Turning a knob lets the oil out of a small press. This part carries the knob's turn to the valve. Distances in mm outward from the centre of the closing ball, when shut.

1. The ball is stock, 5 across, and moves with this part; it shuts a conical seat 4 across against 40 MPa.
2. The valve body has a bore of 8 up to 16.7, then an M10 thread (pitch 1.5) from 20.5 to 35, then a room 13 across.
3. Oil leaves the bore sideways, between 0 and 3, and must not creep out along this part.
4. A gland with an 8.1 bore closes the room; its inner face is at 39.
5. The knob's bore is 8, from 49 to 61, with a 3 mm cross pin at 53.5.
6. Half a turn opens the valve fully, and the part must then stop, so that it can't be screwed out under pressure.
7. 300 a year.

Half a turn of the 1.5 pitch lifts the ball 0.75. A collar 12 across and 2 thick therefore ends 0.75 short of the gland: it stops the stem after that half turn and is too wide to pass the gland's bore.

The oil pushes on the ball with at most 40 MPa × 12.6 mm² = 0.5 kN, light for an M10 thread in 420 stainless. The whole stem is turned from bar, with the shank at 7.95.

The ball is pressed into a pocket of 4.97 whose lip reaches 0.7 past its centre, so the pocket grips the widest part. Round the ball the tip is reduced to 6.5, which gives the oil a way to the side hole. Two O-ring grooves, at 7.5 and 12, stay inside the plain bore when the stem moves out. The end at 60 stops 1 short of the knob's bore, and a 3 mm hole takes the pin.

CAD program (OpenSCAD, mm):

```openscad
// Release stem. The origin is the centre of the ball in its tip.

$fn = 96;

SLIP = 0.05;
TIGHT = 0.03;  // interference, on the diameter
EDGE = 0.5;  // chamfer
LEAD_IN = 1;
PITCH = 1.5;  // M10, ISO 261 coarse
RUN_OUT = 2.5;  // length of the groove in which the thread ends
UNDER_ROOT = 1.15;  // depth of that groove
SMALL_GROOVE_DEPTH = 1.2;
SMALL_GROOVE_W = 2.1;
BLOCK_FRONT = -78;
RELEASE_TURN = 180;  // degrees from shut to open
RELEASE_HEAD_H = 6;
RELEASE_BALL_D = 5;
RELEASE_SEAT_D = 4;
RELEASE_FLOOR = 40;
GLAND_SHANK = 5.5;
STEM_D = 8;
STEM_M = 10;
STEM_TIP_D = 6.5;
STEM_LIP = 0.7;  // past the ball's centre
STEM_TIP_L = 4.5;
STEM_GROOVES = [7.5, 12];
STEM_THREAD_FROM = 23;
STEM_COLLAR_D = 12;
STEM_COLLAR_T = 2;
RELEASE_LIFT = PITCH * RELEASE_TURN / 360;
KNOB_Y = -88.5;
KNOB_BORE_DEPTH = 12;
KNOB_PIN_D = 3;
KNOB_PIN_Z = 4.5;

// How far a ball's centre stands out of a seat of 90 degrees.
function seated(ball_d, seat_d) = ball_d / sqrt(2) - seat_d / 2;

RELEASE_BALL_Y = BLOCK_FRONT + RELEASE_FLOOR - seated(RELEASE_BALL_D, RELEASE_SEAT_D);
STEM_COLLAR_TO = RELEASE_BALL_Y - BLOCK_FRONT + RELEASE_HEAD_H - GLAND_SHANK - RELEASE_LIFT;
STEM_COLLAR_FROM = STEM_COLLAR_TO - STEM_COLLAR_T;
STEM_PIN_Z = RELEASE_BALL_Y - KNOB_Y + KNOB_PIN_Z;
STEM_END = RELEASE_BALL_Y - KNOB_Y + KNOB_BORE_DEPTH - LEAD_IN;

shank = STEM_D - SLIP;
seat = RELEASE_BALL_D - TIGHT;
root = STEM_M - 2 * UNDER_ROOT;

// The half section of a turned shape, from corners [diameter, z].
module half_section(corners) {
    polygon([for (c = corners) [c[0] / 2, c[1]]]);
}

// The half section of the groove of a small O-ring that seals in a bore of diameter d.
module small_groove(d, start) {
    translate([d / 2 - SMALL_GROOVE_DEPTH, start])
        square([SMALL_GROOVE_DEPTH, SMALL_GROOVE_W]);
}

module turned_stem() {
    rotate_extrude()
        difference() {
            half_section([
                // pocket for the ball
                [0, RELEASE_BALL_D / 2],
                [seat, RELEASE_BALL_D / 2],
                [seat, -STEM_LIP],
                // tip
                [STEM_TIP_D, -STEM_LIP],
                [STEM_TIP_D, STEM_TIP_L],
                // shank
                [shank - 2 * EDGE, STEM_TIP_L],
                [shank, STEM_TIP_L + EDGE],
                [shank, STEM_THREAD_FROM],
                // thread and its run-out
                [STEM_M - 2 * EDGE, STEM_THREAD_FROM],
                [STEM_M, STEM_THREAD_FROM + EDGE],
                [STEM_M, STEM_COLLAR_FROM - RUN_OUT],
                [root, STEM_COLLAR_FROM - RUN_OUT],
                [root, STEM_COLLAR_FROM],
                // collar
                [STEM_COLLAR_D, STEM_COLLAR_FROM],
                [STEM_COLLAR_D, STEM_COLLAR_TO],
                // end in the knob
                [shank, STEM_COLLAR_TO],
                [shank, STEM_END - EDGE],
                [shank - 2 * EDGE, STEM_END],
                [0, STEM_END]
            ]);
            for (z = STEM_GROOVES)
                small_groove(STEM_D, z);
        }
}

difference() {
    turned_stem();
    // hole for the knob's pin
    translate([0, 0, STEM_PIN_Z])
        rotate([0, 90, 0])
            cylinder(d = KNOB_PIN_D, h = 2 * STEM_D, center = true);
}
```
